This part carries one wheel of an indoor rover and turns it. Distances run inboard from the face that the wheel sits on.

- Wheel: bore 22 mm; six M4 clearance holes on a 47.5 mm circle. Three M4 screws reach 9 mm past the face.
- Bearing: one double-row 17 × 30 × 10, the only support. Its inner ring lies from 17.9 to 27.9 mm and must be held both ways.
- The bearing's housing begins at 14.5 mm. The two cheeks that hold it, one on each side from 19 mm off the axis, begin at 11.5 mm.
- Coupling: D bore of 12 mm with its flat 4.5 mm from the axis, from 31.9 to 39.9 mm. It must slide on.
- The gearbox's shaft ends at 44.5 mm and must never be touched.
- Loads at the bearing: 9.3 N m of tilting, which keeps its direction while the hub turns; torque to 6.3 N m; thrust both ways.
- 800 a year.

Everything here is round except one flat, so the hub is turned from 6061-T6 bar in two settings and the flat milled.

A 21.9 mm spigot centres the wheel. The flange is 58 mm across and 9 mm thick, which gives the M4 screws all the thread they can reach and leaves 2.5 mm to the cheeks and 5.5 mm to the housing. It has six threads, to match the wheel's holes.

A 19 mm neck ends in a shoulder at 17.9 mm. The bearing presses onto a 17.01 mm journal against it, and a circlip behind takes thrust the other way. At the journal, 9.3 N m gives 32M/πd³ = 19 MPa, low enough for aluminium in rotating bending.

The tail is 11.97 mm across with its flat at 4.485 mm, so it slides into the D bore and the flat carries the torque. It ends at 40 mm, 4.5 mm short of the gearbox's shaft.

CAD program (OpenSCAD, mm):

```openscad
// Hub. z = 0 is the face that the wheel sits on, and inboard is -z. It runs in the wheel bearing alone, and the flat on its tail takes the torque from the coupling.

$fn = 192;
eps = 0.01;

EDGE = 0.3;  // edge break and lead-in of machined pieces
MOTOR_FACE = -6;
MOTOR_PLATE_T = 6;
BEARING_FACE = 44;
BEARING_W = 10;
BEARING_JOURNAL = 17.01;
BORE_CLIP_W = 1.3;
BORE_CLIP_EDGE = 2.1;
BEARING_SUNK = BORE_CLIP_EDGE + BORE_CLIP_W;
COUPLING_L = 25.6;
COUPLING_ROOM = 1;  // from the coupling to the plate that holds the gearbox, and to the step where the hub's tail begins; tolerances take 0.8 of the two at worst
COUPLING_X = MOTOR_FACE + MOTOR_PLATE_T + COUPLING_ROOM;
WHEEL_X = 82.5;  // the wheel's middle; this, MOTOR_FACE, BEARING_FACE, COUPLING_X and HUB_FACE run outward from a line 58.5 inboard of z = 0
STAR_T = 2;
STAR_GAP = 44;
BOLT_PCD = 47.5;
BOLT_HOLES = 6;
HUB_FACE = WHEEL_X - STAR_GAP / 2 - STAR_T;
HUB_L = 40;  // its end stays 4.5 from the gearbox's shaft
HUB_FLANGE_D = 58;
HUB_FLANGE_T = 9;
HUB_PILOT_D = 21.9;
HUB_PILOT_L = 4;
HUB_NECK = 19;
TAIL_D = 12;  // the hub's end, in the coupling's D bore
TAIL_FLAT = 4.5;
TAIL_PLAY = 0.03;
TAIL_ROOT = COUPLING_X + COUPLING_L + COUPLING_ROOM - HUB_FACE;
HUB_SHOULDER = BEARING_FACE - BEARING_SUNK - HUB_FACE;
CIRCLIP_D = 16.2;
CIRCLIP_W = 1.1;
CIRCLIP_EDGE = 1.2;

flange = HUB_FLANGE_D / 2;
journal = BEARING_JOURNAL / 2;  // m5 for the 3903
groove = HUB_SHOULDER - BEARING_W;
tail = (TAIL_D - TAIL_PLAY) / 2;

// A round piece, from the (radius, z) points of half its section.
module turned(points) {
    rotate_extrude() polygon(points);
}

module body() {
    turned([
        [0, HUB_PILOT_L],
        [HUB_PILOT_D / 2 - 0.5, HUB_PILOT_L],
        [HUB_PILOT_D / 2, HUB_PILOT_L - 0.5],
        [HUB_PILOT_D / 2, 0],
        [flange - 0.5, 0],
        [flange, -0.5],
        [flange, 0.5 - HUB_FLANGE_T],
        [flange - 0.5, -HUB_FLANGE_T],
        [HUB_NECK / 2 + 3, -HUB_FLANGE_T],
        [HUB_NECK / 2, -HUB_FLANGE_T - 3],
        [HUB_NECK / 2, HUB_SHOULDER],
        [journal, HUB_SHOULDER],
        [journal, groove],
        [CIRCLIP_D / 2, groove],
        [CIRCLIP_D / 2, groove - CIRCLIP_W],
        [journal, groove - CIRCLIP_W],
        [journal, groove - CIRCLIP_W - CIRCLIP_EDGE],
        [journal - EDGE, TAIL_ROOT],
        [0, TAIL_ROOT]
    ]);
}

// The D-shaped end, rooted a little way inside the body.
module tail_end() {
    root = TAIL_ROOT + 0.5;
    difference() {
        turned([
            [0, root],
            [tail, root],
            [tail, 0.5 - HUB_L],
            [tail - 0.5, -HUB_L],
            [0, -HUB_L]
        ]);
        translate([TAIL_FLAT - TAIL_PLAY / 2, -TAIL_D / 2, -HUB_L - 1])
            cube([TAIL_D, TAIL_D, HUB_L]);
    }
}

module bolt_holes() {
    for (i = [0 : BOLT_HOLES - 1])
        rotate([0, 0, i * 360 / BOLT_HOLES])
            translate([BOLT_PCD / 2, 0, -HUB_FLANGE_T - eps])
                cylinder(d = 4, h = HUB_FLANGE_T + 2 * eps);  // M4
}

difference() {
    union() {
        body();
        tail_end();
    }
    bolt_holes();
}
```
